In an outrunner motor for a drone, a ring must carry 42 magnets, close their magnetic circuit and pass 30 N m to the rotor's bell at up to 3,150 rpm. Measured down from the shoulder in the bell, the bell's seat is 168 mm in bore and 4 mm deep, under a shoulder 0.4 mm wide; the magnet ring, of neodymium, 162.9 mm outside, 3.25 mm thick and 195 g, lies from 10 to 28 mm, 0.7 mm off the stator; and a fixed guard stands under the ring at 31.5 mm. The motor is open to spray and dust, and 160,000 rings are needed a year.

The ring has to conduct flux, so it is steel: S235, turned from tube and parted off, then painted with its fits masked. A plain ring wastes little when it starts as tube.

Its bore is 163 mm and its outside 167.96 mm, which leaves thin, even gaps for adhesive at magnets and bell. The wall is then 2.5 mm. A pole is π × 163 / 42 = 12.2 mm wide and half its flux turns each way. Neodymium of about 1.2 T gives 1.2 × 3.25 / (3.25 + 0.7) = 1.0 T at the magnets' faces, or some 0.8 T mean with the spaces between them. Kept to the magnets' own 18 mm, that would put 0.8 × 6.1 / 2.5 = 2.0 T in the steel, which saturates it. The length beyond them relieves it little, since flux that turns to the next pole within 12.2 mm strays only some 4 mm past the magnets' ends. But steel at 2.0 T takes about 30 kA/m, or at most 370 A over those 12.2 mm, and each of the two magnets in the loop drives 1.2 T × 3.25 mm / μ0 = 3,100 A. So the ring still closes the circuit, at a cost of up to 6% of the flux, and its wall has nothing to spare.

I make it 30 mm long. It covers the magnets with 2 mm to spare and stays 1.5 mm clear of the guard. At the bell, the chamfer leaves 3.8 mm of bond, which 30 N m shears with 357 N / 2,010 mm² = 0.18 MPa. A 0.2 mm chamfer leads the ring into its seat, and its flat end bears on almost 0.2 mm of the bell's 0.4 mm shoulder. A 0.5 mm chamfer is wider than that shoulder: the flat end then misses it by 0.1 mm, and the chamfer rides on its edge.

The model, in build123d:

```python
"""Rotor yoke. z points up, and the shoulder in the bell is at z = 58."""

import math
from build123d import *

def tan(degrees):
    return math.tan(math.radians(degrees))


MOTOR_D = 168
YOKE_BORE, YOKE_Z = 163, (28, 58)
BOND_GAP = 0.04
YOKE_D = MOTOR_D - BOND_GAP


def outline(points, r=0):
    """A polygon; a third number at a point is that corner's radius, r that of the others."""
    flat = [tuple(p[:2]) for p in points]
    area = sum(a[0] * b[1] - b[0] * a[1] for a, b in zip(flat, flat[1:] + flat[:1]))
    with BuildSketch() as sketch:
        Polygon(*(flat if area > 0 else flat[::-1]), align=None)
        for p in points:
            if radius := p[2] if len(p) > 2 else r:
                fillet(sketch.vertices().sort_by_distance((*p[:2], 0))[0], radius)
    return sketch.sketch


def spun(profile, on=Plane.XY):
    """The outline (radius, height), revolved about the plane's normal."""
    with BuildPart() as part:
        revolve(Plane.XZ * outline(profile), Axis.Z)
    return on.location * part.part


def rod(d, z0, z1, on=Plane.XY, bore=0, slope=0):
    """A cylinder or tube; with a slope it narrows from z0 to z1."""
    return spun([(bore / 2, z0), (d / 2, z0), (d / 2 - abs(z1 - z0) * tan(slope), z1), (bore / 2, z1)], on)


with BuildPart() as part:
    add(rod(YOKE_D, *YOKE_Z, bore=YOKE_BORE))
    chamfer(part.edges().group_by(Axis.Z)[-1].sort_by(SortBy.RADIUS)[-1], 0.2)  # narrower than the bell's shoulder, so that the flat end bears

result = part.part
```
